This is the fixed pole of an AC solenoid in a compressed-air valve. It also closes the pressure tube and lets the pilot's exhaust out. Measure from the pole face, backwards.

The tube has a 9 mm bore and 10 mm outside; it ends at 5 mm and will be welded on, airtight at 10 bar. The coil, with a 10.2 mm bore, slides over tube and core from behind. Its M10x1 nut engages from 18.4 to 23.8 mm, and its outer face is at 24.8 mm; the core should not stand out of it.

In the pole face sit a copper shading ring, 7.6 x 6 x 2 mm, and a brass nozzle with a 2.52 mm shank, 3 mm long. Both are pressed in after welding. An 8.9 mm plunger strikes the face at every switching. A customer's silencer screws into the rear end, M5. Damp air passes through. 30,000 a year.

The core has to conduct flux, weld to a stainless tube and stand damp air, so magnetic stainless 430 is turned from bar.

A spigot of 8.97 mm, 5 mm long, centres it in the tube. Behind it the core is 10 mm, flush with the tube, so the coil slides over both; a 0.3 mm bevel at the shoulder gives the weld its place. The tube's end load is only 64 mm² x 1 MPa = 64 N. The last 6 mm carry the M10x1 thread, and at 24 mm the core ends inside the nut.

The ring's groove is milled 2.1 mm deep, so the copper lies 0.1 mm under the face and the plunger strikes steel. The groove's inner wall is 6.08 mm and grips the ring's bore; outside there is clearance.

A 2.5 mm bore takes the nozzle. From behind, a 4.2 mm drilling leads the exhaust to 6 mm of M5 thread.

The part in build123d (millimetres):

```python
"""Core."""

import math
from build123d import *

DRAFT = 1
BELOW = (0, 0, -1)
TUBE_D = 10
THREAD_EDGE = 0.6
SPIGOT_D = 8.97
SPIGOT_L = 5
NOZZLE_SEAT = 2.5
SHADE_D = 7.6
SHADE_BORE = 6
SHADE_DEPTH = 2.1
SHADE_GRIP = 0.08
WELD_VEE = 0.3
CORE_L = 24
VENT_THREAD, VENT_THREAD_L, VENT_DRILL, VENT_DEPTH, VENT_MOUTH = 5, 6, 4.2, 19, 5.8  # M5 pilot exhaust


def lean(length, angle=DRAFT):
    return length * math.tan(math.radians(angle))


def revolved(*points):
    """The solid of an outline of (radius, z), turned about z."""
    with BuildPart() as solid:
        with BuildSketch(Plane.XZ):
            Polygon(*points, align=None)
        revolve(axis=Axis.Z)
    return solid.part


def ring(outside, inside, length):
    return revolved((inside / 2, 0), (outside / 2, 0), (outside / 2, length), (inside / 2, length))


def pin(at, way, d, length, draft=0, point=False):
    """The room that a core pin, a flat drill or a pointed drill leaves."""
    tip = length + point * lean(d / 2, 31)
    return Plane(at, z_dir=way) * revolved((0, 0), (d / 2, 0), (d / 2 - lean(length, draft), length), (0, tip))


with BuildPart() as core:
    with BuildSketch(Plane.XZ):
        Polygon((0, 0), (SPIGOT_D / 2, 0), (SPIGOT_D / 2, SPIGOT_L), (TUBE_D / 2 - WELD_VEE, SPIGOT_L), (TUBE_D / 2, SPIGOT_L + WELD_VEE),
                (TUBE_D / 2, CORE_L - THREAD_EDGE), (TUBE_D / 2 - THREAD_EDGE, CORE_L), (0, CORE_L), align=None)
    revolve(axis=Axis.Z)
    Hole(NOZZLE_SEAT / 2)
    add(pin((0, 0, CORE_L), (0, 0, -1), VENT_DRILL, VENT_DEPTH, point=True), mode=Mode.SUBTRACT)
    add(pin((0, 0, CORE_L), (0, 0, -1), VENT_THREAD, VENT_THREAD_L), mode=Mode.SUBTRACT)
    add(pin((0, 0, CORE_L), BELOW, VENT_MOUTH, THREAD_EDGE, 45), mode=Mode.SUBTRACT)
    add(ring(SHADE_D + SHADE_GRIP, SHADE_BORE + SHADE_GRIP, SHADE_DEPTH), mode=Mode.SUBTRACT)

result = core.part
```
